- 16,000,000 a year are needed, so every operation counts.
- The part is a terminal. It joins a transformer's winding wire to a board track and holds the plastic coil former on the board.
- Heights are from the board's top face. The board is 1.6 mm thick with a 1.0 mm hole, and the terminal must show at least 1.5 mm below it.
- Above the board, a round blind hole in the former, 0.5 mm in diameter, runs from 1.6 to 4.1 mm, with a 0.1 mm lead-in.
- Wire up to 0.5 mm thick is wrapped twice round the terminal between board and former, then dip-soldered. The terminal must not turn.
- It carries 1 A and withstands a 5 N pull out of the former.
- Indoor use.

A terminal that must not turn in a round hole needs corners. Square wire of 0.45 mm with 0.05 mm radii measures 0.595 mm over them, so they bite into the 0.5 mm hole while the flats stay clear. It still drops easily into the board's 1.0 mm hole.

The length is 7.4 mm: 2.4 mm in the former, 1.6 mm for the wraps and 3.4 mm below the board's top face, which shows 1.8 mm underneath. The buried end stops 0.1 mm short of the hole's floor, leaving space for shavings.

Phosphor bronze solders well when tinned, does not rust at its cut ends and resists bending. At 0.2 mm² it carries 1 A at 5 A/mm². With 5 mm standing free it buckles at about 35 N (π²EI/4L², E 110 GPa).

Ready-plated drawn wire is fed from the reel and only cut. A bend or crimp would add a step to each of 16 million pieces. The 5 N pull is to be tested.

CAD program (FreeCAD, mm):

```python
"""Pin. Z = 0 is its lower tip, 3.4 mm below the board's top face."""

import FreeCAD as App
import Part
from FreeCAD import Vector

PIN = 0.45
PIN_R = 0.05  # corners of the drawn wire
PIN_GRIP = 2.4  # buried length
BOSS_Z = 5.0  # former's underside, above the pin's lower tip
PIN_LENGTH = BOSS_Z + PIN_GRIP

# Drawn square wire, without a crimp on its buried end
pin = Part.makeBox(PIN, PIN, PIN_LENGTH, Vector(-PIN / 2, -PIN / 2, 0))
corners = [e for e in pin.Edges if e.BoundBox.ZLength > PIN_LENGTH / 2]
pin = pin.makeFillet(PIN_R, corners)

result = pin
Part.show(result)
```
